- Gives a coolant header its threaded inlet or outlet for the main hose.
- Sits in a 34 mm hole in a flat stainless wall, 4 mm thick. The flat is 50 mm wide.
- Takes a hose fitting with a 1 1/16-12 UN stud, 15 mm long, and a 23.47 x 2.95 O-ring under its shoulder, to ISO 11926. The shoulder bears out to 35 mm diameter.
- Inside the header a socket's end lies close by: reach no more than 9 mm past the wall's inner face.
- Holds 10 bar, 15 at proof, with water-glycol at 60 °C; never removed from the wall.
- Two per set, 1,000 a year.

A 4 mm wall is too thin for a 15 mm stud, so the boss brings its own depth: 16 mm, of which 4 stand outside and 8 reach past the inner face, inside the 9 allowed.

It is turned from stainless 304 to match the wall and laser-welded. A 33.9 mm spigot centres it in the hole. The 40 mm flange sets its depth and leaves 5 mm of flat on each side for the bead.

The mouth opens to 29.3 mm with a 15 degree cone, 3.3 mm deep, which squeezes the O-ring. Around it a flat land takes the fitting's shoulder. Between the thread and the spigot's outside 3.5 mm of metal remains. The thread is tapped after welding, so weld shrinkage cannot pull it out of round, and it is masked when the header is coated. So are the cone and the land, out to the shoulder's 35 mm at least: paint would flake under the O-ring and creep under the shoulder.

The model, in CadQuery:

```python
"""Feed boss. z = 0 is its outer face, 4 mm outside the wall; +z points away from the header."""

import cadquery as cq

WELD_GAP = 0.1
FEED = dict(thread=26.99, mouth=29.3, cone=3.3, flange=40, proud=4, spigot=34, length=16)


def seat_outside(p):
    return [(p["flange"], 0), (p["flange"], -p["proud"]), (p["spigot"] - WELD_GAP, -p["proud"]), (p["spigot"] - WELD_GAP, -p["length"])]


def seat_inside(p):
    throat = p["mouth"] - 0.536 * p["cone"]  # 15 degree seal cone
    return [(p["mouth"], 0), (throat, -p["cone"]), (p["thread"], -p["cone"] - (throat - p["thread"]) / 2), (p["thread"], -p["length"])]


def turned(profile):
    """Revolves a list of (diameter, z) about the z axis."""
    points = [(0, profile[0][1]), *[(d / 2, z) for d, z in profile], (0, profile[-1][1])]
    return cq.Workplane("XZ").polyline(points).close().revolve(360, (0, 0), (0, 1))


p = FEED

result = turned(seat_outside(p)).cut(turned(seat_inside(p)))
```
